A seated toy astronaut reaches forward to a control stick with his right arm. The arm is pushed on first; then trunk, arms and head together are lowered onto his legs, which are already on the seat. Datum: the centre of the shoulder pad on his trunk; distances in mm.
- Trunk: a round hole, 3.2 deep, with crush ribs for a 2.5 peg, square to the flat pad.
- Stick: upright, 3.1 thick, its axis 18 ahead of the datum and 0.4 outboard. Its foot ends 6.5 below the datum and its full thickness 1.5 below, with a thinner tip above.
- The hand must look closed round the stick, yet slide down over it freely.
- One for each of 100,000 rovers a year, handled by children from 8 up.

The hand is what fixes this shape. It is a ring, 5.7 mm across and 4.2 mm high, with a 3.2 mm bore open at top and bottom, so it slides down over the 3.1 mm stick. It sits centred 3.9 mm below the shoulder, where it clears the stick's foot. A gap at the front, 2.6 mm wide at its narrowest, makes it read as curled fingers but is too narrow for the stick to slip out.

From the shoulder, the upper arm runs down to an elbow level with the hand, tapering from 4.2 to 3.4 mm thick, and the forearm runs on level to a 2.2 mm wrist. A flat at the shoulder meets the pad, and a 2.5 mm peg, 2.2 mm long, stands on it, short of the hole's floor.

ABS, injection moulded in one piece, keeps peg and hand in line. Hand and shoulder together also stop the arm from turning.

CAD program (OpenSCAD, mm):

```openscad
// Right arm, in the rover's coordinates: x to its left, y toward its tail, z up.
//
// The centre of the shoulder pad is at (-6.9, 33.7, 65.0). The arm is drawn as a left one, then mirrored.

$fn = 96;
eps = 0.01;

PRESS = 0.01;  // the peg is so much over its nominal size; the crush ribs in the trunk's hole grip it
LEAD = 0.3;  // lead-in chamfer
PEG_D = 2.5;
PEG_L = 2.2;
GRIP_AT = [7.3, 15.7];
GRIP_D = 3.1;
SHOULDER = [8.3, 33.7, 65.0];
SHOULDER_PAD_X = 6.9;
ELBOW = [8.6, 24.8, 61.1];
WRIST = [7.7, 18.0, 61.1];
HAND_D = 5.7;
HAND_H = 4.2;
RIGHT = [-1, 0, 0];

hand = [GRIP_AT.x, GRIP_AT.y, WRIST.z];

// A round feature: profile is [radius, distance along way].
module turned(at, way, profile) {
    translate(at)
        rotate([0, acos(way.z / norm(way)), atan2(way.y, way.x)])
            rotate_extrude()
                polygon([
                    [0, profile[0][1]],
                    each profile,
                    [0, profile[len(profile) - 1][1]]
                ]);
}

module peg(at, way, d = PEG_D, length = PEG_L) {
    r = (d + PRESS) / 2;
    turned(at, way, [[r, -0.2], [r, length - LEAD], [r - LEAD, length]]);
}

module limb() {
    upper = norm(ELBOW - SHOULDER);
    fore = norm(WRIST - ELBOW);

    intersection() {
        union() {
            translate(SHOULDER) sphere(2.2);
            translate(ELBOW) sphere(1.75);
            turned(SHOULDER, ELBOW - SHOULDER, [[2.1, 0], [1.7, upper]]);
            turned(ELBOW, WRIST - ELBOW, [[1.7, 0], [1.5, fore - 0.9], [1.1, fore - 0.6], [1.1, fore]]);
        }
        translate([SHOULDER_PAD_X, 0, 50]) cube([10, 40, 20]);
    }
}

module open_hand() {
    difference() {
        union() {
            cylinder(d = HAND_D, h = HAND_H - 0.6, center = true);
            for (m = [0, 1])
                mirror([0, 0, m])
                    translate([0, 0, HAND_H / 2 - 0.3 - eps])
                        rotate_extrude()
                            polygon([
                                [0, 0],
                                [HAND_D / 2, 0],
                                [HAND_D / 2, eps],
                                [HAND_D / 2 - 0.3, 0.3 + eps],
                                [0, 0.3 + eps]
                            ]);
        }
        linear_extrude(2 * HAND_H, center = true)
            polygon([[1.2, 0], [1.5, -3], [-1.5, -3], [-1.2, 0]]);
    }
}

mirror([1, 0, 0]) {
    difference() {
        union() {
            limb();
            translate(hand) open_hand();
        }
        translate(hand) cylinder(d = GRIP_D + 0.1, h = 2 * HAND_H, center = true);
    }
    peg([SHOULDER_PAD_X, SHOULDER.y, SHOULDER.z], RIGHT);
}
```
